A crank handle revolves on this stud, which stands on the face of a handwheel. The wheel has an M8 tapped hole through its 17 mm rim, with a flat 17 mm wide around it and nothing allowed to stick out at the back. The handle is 83 mm long and has a 10 mm bore, 32 mm deep. A snap ring of 0.8 mm wire sits in the handle's bore, 10 mm from its open end. The ring stands 0.4 mm into the bore and must be able to close until it is flush with it, when the handle is pushed on. The hand pushes sideways with up to 60 N, about 45 mm along the handle. Coolant is present; 1,500 studs are needed each year.

One turned steel piece, chrome-plated, serves as screw, spacer and pivot. The M8 thread is 15 mm long, so it ends 2 mm short of the wheel's back. A relief of 6.2 mm diameter under the 16 mm shoulder lets the shoulder seat flat. If the shoulder gave no support at all, 60 N x 61 mm = 3.7 Nm would put about 156 MPa on that relief, which the steel carries.

The body is 15.5 mm long and keeps the fingers off the rim. Two flats, 14 mm apart, take a spanner.

The pin is 9.88 mm across and 30 mm long, so the handle turns with 0.12 mm play and does not bottom. Its groove lies 10.3 mm from the body, which leaves 0.3 mm under the handle. The root is 8.2 mm across: the ring, closed to 10 mm outside, is 8.4 mm inside and still has room.

CAD program (FreeCAD, mm):

```python
"""Grip stud. The pin and its groove, into which the snap ring gives way"""

import FreeCAD as App
import Part
from FreeCAD import Vector

EDGE = 0.5
PITCH = {3: 0.5, 4: 0.7, 5: 0.8, 6: 1, 8: 1.25, 10: 1.5, 16: 1}
STUD_D, STUD_L, STUD_AF, STUD_FLAT, STUD_THREAD, STUD_RELIEF = 16, 15.5, 14, 11, 15, 3.1
PIN_D = 10
PIN_PLAY = 0.12
PIN_L = 30
RING_Z = 10
RING_ROOT = 4.1
GRIP_GAP = 0.3


def chamfered(points):
    """The corners of an outline; a third number chamfers that corner."""
    corners = [Vector(point[0], 0, point[1]) for point in points]
    out = []
    for k, point in enumerate(points):
        here = corners[k]
        if len(point) == 2:
            out.append(here)
        else:
            out += [here + (corners[j] - here).normalize() * point[2] for j in (k - 1, (k + 1) % len(points))]
    return out


def section(points):
    """A closed outline on XZ: the (radius, z) section of a turned piece."""
    corners = chamfered(points)
    return Part.Face(Part.makePolygon(corners + corners[:1]))


def tip(m, length):
    """The section of a thread's chamfered end, at z = -length."""
    return [(0, -length), (m / 2, -length, 0.7 * PITCH[m])]


pin, groove = (PIN_D - PIN_PLAY) / 2, STUD_L + GRIP_GAP + RING_Z
relief = [(4, -2 * PITCH[8]), (STUD_RELIEF, -2 * PITCH[8]), (STUD_RELIEF, 0)]
stud = section([*tip(8, STUD_THREAD), *relief, (STUD_D / 2, 0, EDGE), (STUD_D / 2, STUD_L, EDGE), (pin, STUD_L), (pin, groove - 0.5), (RING_ROOT, groove - 0.5),
                (RING_ROOT, groove + 0.5), (pin, groove + 0.5), (pin, STUD_L + PIN_L, 1), (0, STUD_L + PIN_L)]).revolve(Vector(0, 0, 0), Vector(0, 0, 1), 360)
for x in (STUD_AF / 2, -STUD_AF / 2 - 5):
    stud = stud.cut(Part.makeBox(5, STUD_D, STUD_FLAT, Vector(x, -STUD_D / 2, 0)))

result = stud
Part.show(result)
```
